The working parts of a three-pole DIN rail breaker (63 A, 415 V, 50 kA) lie in an insulating body behind a cover. Design that body. Heights run from the rail's middle, depths from the back, in mm.

- Room: 81 wide, 103 high; the cover meets it at depth 46.
- Rail TH35-15: front face at depth 6.5, lips 1.5 thick. Hold the upper lip 2 deep; a sprung catch takes the lower.
- Poles at 26 pitch, each with an arc chute 22 wide at depth 8.5 to 32. Gas leaves at the back and must not cross between poles.
- Crossbar: 7 round, height −5, depth 46, laid in from the front.
- Terminal cages, 14.4 × 9.5, slide at heights ±43.
- Copper straps, depth 32 to 34, have ears 14 wide at heights ±32.5 to 35.3. Each takes 200 N of cable pull.
- 8 kV impulse to the rail.
- Air −30 to 70 °C; bimetals run 100 K hotter.
- 100,000 a year.

The bimetals can reach 70 + 100 = 170 °C, which would soften a polycarbonate body. The base is therefore BMC, a thermoset, compression moulded, with slides for the rail hooks.

Each chamber is 23 mm wide at the front. Draft narrows it to 22.2 mm at the floor, which still takes the 22 mm chute. At 26 mm pitch this leaves 3 mm for partitions and flanks.

The floor over the rail is 2 mm thick, so the impulse puts 8 / 2 = 4 kV/mm across it. Ribs on the partitions rise 4 mm past the joint to overlap the cover and hold back gas. Ducts 11.5 mm wide lead it to the back, beneath the terminal pockets.

The crossbar's axis lies in the joint, so open half-round seats of 7.2 mm let it drop in. Grooves hold the strap ears: 200 N / (2 × 1.64 × 2 mm) = 30 MPa. Two fixed hooks reach 2 mm behind the upper lip, with 0.2 mm of play on its thickness.

The model, in FreeCAD:

```python
"""Base."""

import FreeCAD as App
import Part
from FreeCAD import Vector
from math import cos, pi, radians, sin, tan

DRAFT = 0.6
PLAY = 0.2
BOTH = (1, -1)
WIDTH = 81
HEIGHT = 103
PITCH = 26
POLES = (-PITCH, 0, PITCH)
PARTITIONS = (-PITCH / 2, PITCH / 2)
FLANK, END = WIDTH / 2, HEIGHT / 2
SEAM = 46
RAIL_W, RAIL_T, RAIL_FACE, RAIL_GRIP = 35, 1.5, 6.5, 2  # IEC 60715 TH35
HOOK_FACE = RAIL_FACE - RAIL_T - PLAY
FLOOR, CHAMBER, NECK, NECK_W, NECK_FLOOR = 8.5, 23, 30.2, 15.4, 35
LAP, LAP_X = 4, (37.9, 39.1)  # base and cover overlap along flanks and partitions
BULKHEAD = (35.5, 37.5)  # wall between chamber and terminal
DUCT, DUCT_W, EXHAUST_Y = (9.5, 16.3), 11.5, (29, 44.7)
MOUTH_W, STRIPPED = 10.5, 20
SHIELD_W = 74.8
SHIELD_IN = 49.5
SHIELD_BACK = 9.5
TOOTH = 13
TEETH = {1: [(-17, -9), (9, 17)], -1: [(-37.4, -33), (-17, -9), (9, 17), (33, 37.4)]}
BOLTS = [(-PITCH / 2, 35.5), (PITCH / 2, -35.5)]
SPIGOT = 40
SPIGOT_D = 7.8
NUT_SEAT = 23
LOCK_X = -PITCH / 2
LOCK_Y = -35.5
SCREW_Y = 43
STRAP_T = 2
STRAP_Z = 33
EAR_W, EAR_Y = 14, (32.5, 35.3)  # wedged in a groove of the base, they take the cable's push and pull
STRAP_BACK, STRAP_FACE = STRAP_Z - STRAP_T / 2, STRAP_Z + STRAP_T / 2
CAGE_FLOOR = 4
CAGE_L = 9.5
CAGE_OPEN = 10
APRON_L = 6
APRON_T = 1.5
SHELF = STRAP_BACK - CAGE_OPEN - CAGE_FLOOR
ARM_X = 2
COIL_R = 5.75
COIL_WIRE = 3.2
COIL_Z = STRAP_FACE + COIL_WIRE / 2 + COIL_R
ROD_X = -5
ROD_W = 2
PLATE_W = 19
CHEEK_T = 1.5
CHEEK_Y = (17.3, 29.7)
WING_W = PLATE_W + 2 * CHEEK_T
CONTACT_WING = (12.7, 15.5)
BIMETAL_Y = -26.2
BIMETAL_T = 0.8
ADJUST_Z = 14.5
FOOT = FLOOR + PLAY
BAR_AT = Vector(SEAM, -5, 0)
TRIP_AT = Vector(50, -28.5, 0)
BAR_D = 7
BAR_SWING = 32
TRIP_D = 4.4
OPENER = Vector(-3.6, -6, 0)
FRAME_X, FRAME_T, FRAME_FOOT, FRAME_Y = 10, 1, 37, (-13, -2)
SPRING_X = -9
OPENER_FLOOR = 24
RETURN_Y = -21.5
RETURN_FLOOR = 34
STOP_TAB = Vector(-3, 6.25, 0)
LEDGE = SEAM + App.Rotation(Vector(0, 0, 1), BAR_SWING).multVec(STOP_TAB).x
CATCH_Z = (0.9, 2.8, 4.7)
CATCH_W = 15
CATCH_GUIDE = (LOCK_X - CATCH_W / 2 - 2.3, LOCK_X + CATCH_W / 2 + 2.3), (CATCH_Z[1] - 0.4, CATCH_Z[2] + 0.4)
CATCH_SPRING_X, CATCH_SPRING_Y = 14.3, (-36, -21)


def span(size, middle=0):
    return middle - size / 2, middle + size / 2


def edge(side, *pair):
    return tuple(side * value for value in pair)


def oblong(a, b):
    return [(a[0], b[0]), (a[1], b[0]), (a[1], b[1]), (a[0], b[1])]


def side(x, points):
    return [Vector(x, y, z) for z, y in points]


def level(z, points):
    return [Vector(x, y, z) for x, y in points]


def across(y, points):
    return [Vector(x, y, z) for x, z in points]


def outline(points):
    return Part.Face(Part.makePolygon(points + points[:1]))


def fuse(body, *solids):
    for solid in solids:
        body = body.fuse(solid)
    return body.removeSplitter()


def cut(body, *solids):
    for solid in solids:
        body = body.cut(solid)
    return body.removeSplitter()


def drafted(points, way):
    """Extrudes a convex outline along a vector, narrowing with the mould's draft."""
    inset = way.Length * tan(radians(DRAFT))
    far = []
    for i, point in enumerate(points):
        u = (points[i - 1] - point).normalize()
        v = (points[(i + 1) % len(points)] - point).normalize()
        far.append(point + way + (u + v) * (inset / u.cross(v).Length))
    walls = [[points[i - 1], points[i], far[i], far[i - 1]] for i in range(len(points))]
    return Part.makeSolid(Part.makeShell([outline(face) for face in [points, far] + walls]))


def block(x, y, z):
    """A drafted block from depth z[0] to z[1]."""
    return drafted(level(z[0], oblong(x, y)), Vector(0, 0, z[1] - z[0]))


def round_oblong(x, y, z, radius, inset=0):
    """A level wire with round corners, drawn in by the inset."""
    corners = oblong((x[0] + radius, x[1] - radius), (y[0] + radius, y[1] - radius))
    arcs = [
        Part.makeCircle(radius - inset, Vector(a, b, z), Vector(0, 0, 1), start, start + 90)
        for (a, b), start in zip(corners, (180, 270, 0, 90))
    ]
    edges = []
    for arc, following in zip(arcs, arcs[1:] + arcs[:1]):
        edges += [arc, Part.makeLine(arc.valueAt(arc.LastParameter), following.valueAt(following.FirstParameter))]
    return Part.Wire(edges)


def round_block(x, y, z, radius):
    """A drafted block with round corners from depth z[0] to z[1]."""
    inset = abs(z[1] - z[0]) * tan(radians(DRAFT))
    return Part.makeLoft([round_oblong(x, y, z[0], radius), round_oblong(x, y, z[1], radius, inset)], True, True)


def prism(points, x):
    """A side profile from x[0] to x[1]."""
    return outline(side(min(x), points)).extrude(Vector(abs(x[1] - x[0]), 0, 0))


def slab(x, y, z):
    return prism(oblong(z, y), x)


def boss(x, y, d, z):
    """A drafted round from depth z[0] to z[1]."""
    length = abs(z[1] - z[0])
    return Part.makeCone(d / 2, d / 2 - length * tan(radians(DRAFT)), length, Vector(x, y, z[0]), Vector(0, 0, z[1] - z[0]))


def rod(centre, d, x):
    """A round along x."""
    return Part.makeCylinder(d / 2, x[1] - x[0], Vector(x[0], centre.y, centre.x), Vector(1, 0, 0))


def upright(x, z, d, y):
    """A round along y."""
    return Part.makeCylinder(d / 2, y[1] - y[0], Vector(x, y[0], z), Vector(0, 1, 0))


def duct(x):
    """Leads to the calibration screw."""
    return drafted(across(-END, oblong(span(DUCT_W, x), DUCT)), Vector(0, 16.5, 0))


def exhaust(x):
    """Vents the chamber to the back, walled off from the terminal."""
    return fuse(
        block(span(DUCT_W, x), EXHAUST_Y, (0, DUCT[1])),
        block(span(DUCT_W, x), (EXHAUST_Y[1] - 1, 48), (0, RAIL_FACE)),
    )


def catch_guide():
    return drafted(across(-46, oblong(*CATCH_GUIDE)), Vector(0, 29, 0))


lip = SHIELD_BACK - PLAY
base = block(span(WIDTH), span(91), (SEAM, 0))
for height, back in ((95.8, RAIL_FACE), (101.4, 27.5)):
    base = fuse(base, block(span(WIDTH), span(height), (SEAM, back)))
for end in BOTH:
    # Seat of the shield between the ears of the side walls
    base = fuse(
        base,
        slab((-SHIELD_W / 2, TEETH[end][-1][1]), edge(end, 45, END), (RAIL_FACE, lip)),
        slab(span(SHIELD_W), edge(end, 45, SHIELD_IN - PLAY), (RAIL_FACE, lip)),
    )
    base = cut(base, block(span(SHIELD_W + 1), edge(end, 47, 55), (SEAM, lip)))
    for tooth in TEETH[end]:
        base = fuse(base, block(tooth, edge(end, 46, END), (lip, TOOTH)))
    for hand, x in zip((-1, 1), PARTITIONS):
        base = fuse(
            base,
            block(edge(hand, FLANK - 1.5, FLANK), edge(end, 47.5, 50.7), (SEAM, 49.5)),
            block(span(10, x), edge(end, 46, SHIELD_IN - 0.1), (lip, SEAM)),
        )
        for y, floor in ((44.5, SEAM - 1.9), (48, TOOTH - 1.7)):
            base = cut(base, block(span(6.2, x), edge(end, y, 50.6), (SEAM, floor)))
    for x in POLES:  # pockets for cage, apron and cable end, and the strap's seat
        base = cut(
            base,
            block(span(NECK_W, x), edge(end, BULKHEAD[1], 50), (SEAM, SHELF)),
            block(span(MOUTH_W + 2, x), edge(end, SCREW_Y + CAGE_L / 2 - APRON_T - 0.35, 50), (SHELF, SHELF - APRON_L - 0.5)),
            block(span(MOUTH_W + 0.5, x), edge(end, END - STRIPPED - 0.25, 39), (SEAM, STRAP_BACK - CAGE_OPEN)),
            block(span(MOUTH_W + 0.5, x), edge(end, NECK - 1, 39), (SEAM, STRAP_BACK if end > 0 else STRAP_BACK - 0.8)),
            block(span(EAR_W + 0.4, x), edge(end, *EAR_Y), (NECK_FLOOR, STRAP_BACK)),
        )
for x in POLES:  # chambers
    base = cut(
        base,
        block(span(CHAMBER, x), span(2 * NECK), (SEAM, FLOOR)),
        block(span(NECK_W, x), span(2 * BULKHEAD[0]), (SEAM, NECK_FLOOR)),
        duct(x),
        exhaust(x),
    )
    base = fuse(
        base,
        block(span(8, x), (-NECK - 1, BIMETAL_Y - STRAP_T - 0.3), (FLOOR, ADJUST_Z + 3)),
        block(span(10, x + ARM_X), (BIMETAL_Y + BIMETAL_T + 1, -21), (FLOOR, FOOT + 1.6)),  # backs the bimetal's foot
    )
    base = cut(base, upright(x, ADJUST_Z, 2.6, (-36, BIMETAL_Y)))
    for hand in BOTH:
        base = fuse(
            base,
            block((x + hand * 9, x + hand * 12.5), (-17, 0.3), (FLOOR, FRAME_FOOT if x else SEAM - 3)),
            block((x + hand * (PLATE_W / 2 + PLAY), x + hand * 12.5), (-1, CHEEK_Y[0] - 0.1), (FLOOR, NECK_FLOOR)),
        )
    base = cut(base, block(span(WING_W + 0.4, x), CONTACT_WING, (NECK_FLOOR, STRAP_BACK)))  # seat of the fixed contact
    base = fuse(base, block((x - 12.5, x + ROD_X + 0.8), (-18.5, -15), (FLOOR, COIL_Z + ROD_W / 2)))  # guides the striker's rod
    base = cut(base, block(span(ROD_W + 0.5, x + ROD_X), (-19, -14), (SEAM, LEDGE)))
    if x:
        base = fuse(base, block((x - 12.5, x - 5.2), (-NECK - 1, 0.3), (FLOOR, LEDGE)))
        base = cut(
            base,
            boss(x + SPRING_X, BAR_AT.y + OPENER.y - 0.2, 4.9, (LEDGE, OPENER_FLOOR)),
            round_block(span(10, x * 1.15), (-43, -21), (0, 6), 2),
        )
base = cut(
    base,
    boss(POLES[0] + SPRING_X, RETURN_Y, 4.4, (LEDGE, RETURN_FLOOR)),
    block(span(2 * (FRAME_X + FRAME_T + PLAY)), (FRAME_Y[0] - 0.1, FRAME_Y[1] + PLAY), (SEAM, FRAME_FOOT)),
)
for hand in BOTH:  # laps, and posts that close the partitions under the trip bar
    for y in ((-25, -10), (0, NECK)):
        base = fuse(base, block(edge(hand, 13.2, PITCH - CHAMBER / 2), y, (SEAM, SEAM + LAP)))
    base = cut(base, block(edge(hand, LAP_X[0] - 0.8, LAP_X[1] + 0.15), span(2 * BULKHEAD[0] + 0.4), (SEAM, SEAM - LAP)))
    base = fuse(base, block(span(PITCH - CHAMBER, hand * PITCH / 2), span(TRIP_D, TRIP_AT.y), (SEAM, TRIP_AT.x - TRIP_D / 2 - PLAY)))
base = cut(base, rod(BAR_AT, BAR_D + PLAY, span(30)))
base = cut(base, boss(*BOLTS[0], SPIGOT_D, (SEAM, SPIGOT)))  # locates the cover, whose far tubes lie in slots
for x in PARTITIONS:
    base = cut(base, round_block(span(SPIGOT_D + PLAY, x), span(SPIGOT_D + 0.8, LOCK_Y), (SEAM, SPIGOT), SPIGOT_D / 2 - PLAY))
for x, y in BOLTS:
    corner = 2.85 / cos(pi / 6)
    trap = [(x + corner * cos(i * pi / 3), y + corner * sin(i * pi / 3)) for i in range(6)]
    base = cut(
        base,
        boss(x, y, 3.4, (SPIGOT, NUT_SEAT)),
        drafted(level(0, trap), Vector(0, 0, NUT_SEAT)),
    )
base = cut(
    base,
    boss(LOCK_X, LOCK_Y, 4.4, (SPIGOT, 12)),
    boss(LOCK_X, LOCK_Y, 3.4, (12, 4)),
)
# Foot for the IEC 60715 rail, with a fixed hook at each side
recess = RAIL_W + 0.5
base = cut(base, block(span(WIDTH + 2), span(recess), (0, RAIL_FACE)))
for hand in BOTH:
    tip = RAIL_W / 2 - RAIL_GRIP
    claw = [(1, 19), (1, tip + 1.2), (2.5, tip), (HOOK_FACE - 0.3, tip), (HOOK_FACE, tip + 1.5), (HOOK_FACE, 19)]  # relieved for the swing
    base = fuse(base, drafted(side(hand * 30, claw), Vector(hand * 10, 0, 0)))
for y, depth in (((21.3, 25.5), 5.5), ((17, 22), 1.2), ((33.5, 38.5), 1.5), ((-37, -31), 1.5)):
    base = cut(base, block(span(WIDTH + 2), y, (0, depth)))
# Guide of the rail catch
base = cut(
    base,
    block(span(CATCH_W + 0.5, LOCK_X), (-46, -17), (0, CATCH_Z[1])),
    catch_guide(),
    block((LOCK_X, LOCK_X + CATCH_SPRING_X + 2.4), (-24.5, -17), (0, CATCH_Z[2] + 0.15)),
    block(span(4.8, LOCK_X + CATCH_SPRING_X), (CATCH_SPRING_Y[0], -17), (0, CATCH_Z[2] + 0.15)),
)
for hand in BOTH:  # keyways for accessories
    for end in BOTH:
        keyway = [(z, end * y) for z, y in ((8.5, 40.5), (16.5, 40.5), (16.5, 44.5), (12, 44.5), (12, 49), (8.5, 49))]
        base = cut(base, prism(keyway, edge(hand, 38, 41)))
    base = cut(base, slab(edge(hand, 40.1, 41), (40.5, END), (16.5, 40)))
base = cut(base, slab((-41, -40.1), (-3, 3.7), (31.5, 39.5)))

result = base
Part.show(result)
```
